Please design the lower part of a hollow needle that lays thread round hooks. Datum: the lower shoulder of the shank that holds it; distances run down.

The shank is 31 mm across. A spigot of 19.94 mm, 15 mm long, stands out below its shoulder, and the thread comes down through the middle of it. The tip must be 169 mm below the datum. There the thread leaves through a ceramic eyelet, 4 mm outside and 4 mm long, with a 1.6 mm bore.

The lowest 50 mm dips between hooks that stand 20 mm apart, and the robot needs some room for error there. Thread up to 1.2 mm thick pulls sideways at the tip with up to 50 N. It slides along the outside too, so nothing may fray it. The hall has coolant mist. 400 a year.

Thread touches this piece inside and out, in a damp hall, so it is stainless steel 303, turned and polished.

The outside starts at 31 mm, flush with the shank, stays so for 19 mm, then tapers evenly to 6 mm at the tip. At 50 mm above the tip it is 14.3 mm thick, which leaves 2.8 mm on each side between the hooks. The taper also puts metal where the bending grows: 50 N makes less than 15 MPa anywhere along it.

The outer rim of the tip is rounded to a radius of 0.8 mm. Thread that runs from the eyelet up the outside bends over it, and would fray on a sharp corner. The rounding takes 0.74 mm of the 0.95 mm between the eyelet's hole and the rim, and leaves a flat ring 0.2 mm wide. The eyelet must be bonded in flush with that ring. The robot's assembly model still has it standing out by 0.5 mm, where the thread would bend over the eyelet's outer edge instead; it has to move up by that much.

The bore is drilled from both ends. From the top comes a 20 mm socket, 16 mm deep, for the bonded spigot, then a 10 mm bore that lets the thread run free. From the tip comes a 4.1 mm hole, 47 mm deep, which also seats the eyelet. A short cone joins the two bores, so a new thread finds its way down. Where the 10 mm bore ends, the wall is still 2 mm.

CAD program (OpenSCAD, mm):

```openscad
// Thread needle. Z points up along its axis: the datum, the shank's lower shoulder, is at z = -246, and the tip at z = -415.

$fn = 96;

NEEDLE_TIP = -415;
NEEDLE_D = 31;
GUIDE_Z = -240;
GUIDE_D = 4;
NEEDLE_TOP = GUIDE_Z - 6;
NEEDLE_LAND = 19;
NEEDLE_SPIGOT = [20, 15];
THREAD_BORE = 10;
THREAD_FUNNEL = NEEDLE_TIP + 47;
EYELET_SEAT = GUIDE_D + 0.1;
SOCKET_FLOOR = NEEDLE_TOP - NEEDLE_SPIGOT[1] - 1;
TIP_D = 6;
TIP_ROUND = 0.8;  // the tip's outer rim, which the thread bends over
TIP_STEPS = 24;

// slope of the needle's flank, from horizontal
flank = atan2(NEEDLE_TOP - NEEDLE_LAND - NEEDLE_TIP, (NEEDLE_D - TIP_D) / 2);

// the rounded rim, from the tip's flat face to the flank
tip_rim = [
    for (i = [0 : TIP_STEPS])
        let (a = -90 + flank * i / TIP_STEPS)
        [TIP_D / 2 - TIP_ROUND * tan(flank / 2) + TIP_ROUND * cos(a),
         NEEDLE_TIP + TIP_ROUND + TIP_ROUND * sin(a)]
];

module half() {
    polygon(concat(
        [[EYELET_SEAT / 2, NEEDLE_TIP]],
        tip_rim,
        [
            [NEEDLE_D / 2, NEEDLE_TOP - NEEDLE_LAND],
            [NEEDLE_D / 2, NEEDLE_TOP],
            [NEEDLE_SPIGOT[0] / 2, NEEDLE_TOP],
            [NEEDLE_SPIGOT[0] / 2, SOCKET_FLOOR],
            [THREAD_BORE / 2, SOCKET_FLOOR],
            [THREAD_BORE / 2, THREAD_FUNNEL + 1.1],
            [EYELET_SEAT / 2, THREAD_FUNNEL]
        ]
    ));
}

rotate_extrude() half();
```
